We need the rear cover of a low warehouse robot, 200 a year. Heights are from the floor, lengths from the robot's centre.

The body's outside has a flat nose 180 mm wide at 470, 25° facets and sides at 323, with corners rounded 70 and 60, all at height 261 and flaring 1° below. The middle cover's edge leans back 15° from 196 mm at height 25, rounds 38 into a seam at 239, and past 320 mm falls 2.3° toward the nose.

Behind the nose a scanner, its axis at 424, looks out at height 151, sideways as well as back, with a 30 by 16 mm display centred at 183. A 120 by 62 mm charging block pokes through at height 70. Each facet has a 62 mm round well, 85 mm from the nose's edge at height 76, and a 126 by 46 mm lamp, 120 along at 207. Expect knocks from boots and trolleys.

The shape curves in one direction only, so a sheet can be bent into it. I cut 4 mm ABS flat, openings included, bend it hot over a form and paint it. That needs no forming tool with draft and no trimming in space, and tough ABS takes the knocks. The bends are wide: 60 mm radius at the sides and 70 mm at the nose.

The scan slot is 32 mm high and runs 124 mm along each facet, far enough for the scanner to see straight sideways. A notch 38 mm wide rises from it to height 197 and shows the display. About 35 mm of sheet remains above the notch, whose top corners are rounded 3 mm so that no crack starts there. The charging block gets 1 mm of play all round, and the edge stays 0.8 mm off the middle cover, so painted edges don't rub.

The part in CadQuery (millimetres):

```python
"""Rear cover."""

import math
import cadquery as cq

HALF_L, HALF_W = 470, 323  # at the shoulder, 261 high
SILL_Z, DECK_Z = 25, 281
NOSE, FACET = 90, 25  # half of an end's flat, and the angle of the facets beside it
CORNER_R = 60
NOSE_R = 70
BEVEL = 20
SHOULDER_Z = DECK_Z - BEVEL
DRAFT = 1  # degrees; the walls flare downward with the body's outside
COVER_T = 4
SEAM_GAP = 0.8
PANEL_HALF, PANEL_SLANT, PANEL_R = 196, 15, 38  # the middle cover's edge: half length at the sill, lean and rounding
SEAM_Z, SEAM_KNEE, SEAM_FALL = 239, 320, 2.3  # beyond the knee the seam falls toward the ends, in degrees
SLOT_H, SCAN_Z = 32, 151
SLOT_TIP = 124  # the slot ends on its facet
NOTCH_W, NOTCH_Z, NOTCH_BLEND = 38, 197, 6
LAMP_U, LAMP_Z, LAMP_R = 120, 207, 5  # u runs along a facet from the nose
LAMP_OUTLINE = [(65, 23), (-70, 15), (-38, -23), (39, -24)]
BUTTON_AT = (85, 76)  # u and height
WELL_D = 62
DOCK_W = 120
DOCK_H = 62
DOCK_Z = 70
DOCK_BEVEL = 5
DOCK_PLAY = 1


def rounded(w, h, radius):
    return cq.Sketch().rect(w, h).vertices().fillet(radius)


def plan_points(inset):
    slant = math.radians(FACET)
    x, y, n = HALF_L - inset, HALF_W - inset, NOSE - inset * math.tan(slant / 2)
    c = x - (y - n) * math.tan(slant)
    return [(x, -n), (x, n), (c, y), (-c, y), (-x, n), (-x, -n), (-c, -y), (c, -y)]


def flare(z):
    return (SHOULDER_Z - z) * math.tan(math.radians(DRAFT))


def walls(inset):
    """All that lies within the upright walls."""
    return (
        cq.Workplane("XY")
        .polyline(plan_points(inset - flare(0)))
        .close()
        .extrude(DECK_Z + BEVEL, taper=DRAFT)
        .edges()
        .filter(lambda e: abs(e.tangentAt(0).z) > 0.9 and abs(e.Center().y) > 2 * NOSE)
        .fillet(CORNER_R - inset)
        .edges()
        .filter(lambda e: abs(e.tangentAt(0).z) > 0.9 and abs(e.Center().y) < 2 * NOSE)
        .fillet(NOSE_R - inset)
    )


def seam_z(x):
    return SEAM_Z - max(abs(x) - SEAM_KNEE, 0) * math.tan(math.radians(SEAM_FALL))


def end_room(gap, sill):
    """The room that the middle cover leaves for an end cover."""
    slant, far = math.radians(PANEL_SLANT), HALF_L + 30
    edge = lambda z: (PANEL_HALF + (z - SILL_Z) * math.tan(slant) + gap / math.cos(slant), z)
    x, z = edge(SEAM_Z - gap)
    return (
        cq.Workplane("XZ", origin=(0, 2 * HALF_W, 0))
        .polyline([edge(sill), (x, z), (SEAM_KNEE, z), (far, seam_z(far) - gap), (far, sill)])
        .close()
        .extrude(4 * HALF_W)
        .edges(cq.selectors.NearestToPointSelector((x, 0, z)))
        .fillet(PANEL_R - gap)
    )


def on_wall(x, y, z, heading, lean=DRAFT):
    """The plane of the outer face over the point x, y of the plan: z outward, y up."""
    a, b = math.radians(heading), math.radians(lean)
    return cq.Plane(
        origin=(x + flare(z) * math.cos(a), y + flare(z) * math.sin(a), z),
        xDir=(-math.sin(a), math.cos(a), 0),
        normal=(math.cos(a) * math.cos(b), math.sin(a) * math.cos(b), math.sin(b)),
    )


def on_facet(u, z, lean=DRAFT):
    a = math.radians(FACET)
    return on_wall(HALF_L - u * math.sin(a), NOSE + u * math.cos(a), z, FACET, lean)


cover = walls(0).cut(walls(COVER_T)).intersect(end_room(SEAM_GAP, SILL_Z))

# scan slot, lamp openings and button wells
tip = on_facet(SLOT_TIP, SCAN_Z, 0)
slot_end = (
    cq.Workplane(tip)
    .workplane(offset=-SLOT_H)
    .center(-SLOT_H, 0)
    .slot2D(2 * SLOT_H, SLOT_H)
    .extrude(2 * SLOT_H)
)
slot = cq.Workplane("XY", origin=(SEAM_KNEE, 0, SCAN_Z)).box(
    2 * HALF_L - SEAM_KNEE, 2 * (tip.origin.y - 0.9 * SLOT_H), SLOT_H, centered=(False, True, True)
)
lamp = (
    cq.Workplane(on_facet(LAMP_U, LAMP_Z))
    .workplane(offset=-2 * COVER_T)
    .placeSketch(cq.Sketch().polygon([*LAMP_OUTLINE, LAMP_OUTLINE[0]]).vertices().fillet(LAMP_R))
    .extrude(4 * COVER_T)
)
well = (
    cq.Workplane(on_facet(*BUTTON_AT))
    .workplane(offset=-2 * COVER_T)
    .circle(WELL_D / 2)
    .extrude(2 * COVER_T + 1)
)
cover = cover.cut(slot)
for opening in (slot_end, lamp, well):
    cover = cover.cut(opening).cut(opening.mirror("XZ"))

# notch above the slot
notch = (
    cq.Workplane(on_wall(HALF_L, 0, NOTCH_Z, 0))
    .workplane(offset=-2 * COVER_T)
    .center(0, -20)
    .placeSketch(rounded(NOTCH_W, 40, 3))
    .extrude(4 * COVER_T)
)
slot_top = SCAN_Z + SLOT_H / 2
cover = (
    cover.cut(notch)
    .edges(
        cq.selectors.BoxSelector(
            (HALF_L - 10, -NOTCH_W / 2 - 1, slot_top - 1),
            (HALF_L + 10, NOTCH_W / 2 + 1, slot_top + 1),
        )
    )
    .fillet(NOTCH_BLEND)
)

# dock opening
dock = (
    cq.Workplane(on_wall(HALF_L, 0, DOCK_Z, 0))
    .workplane(offset=-2 * COVER_T)
    .placeSketch(rounded(DOCK_W + 2 * DOCK_PLAY, DOCK_H + 2 * DOCK_PLAY, DOCK_BEVEL + 2))
    .extrude(4 * COVER_T)
)
result = cover.cut(dock)
```
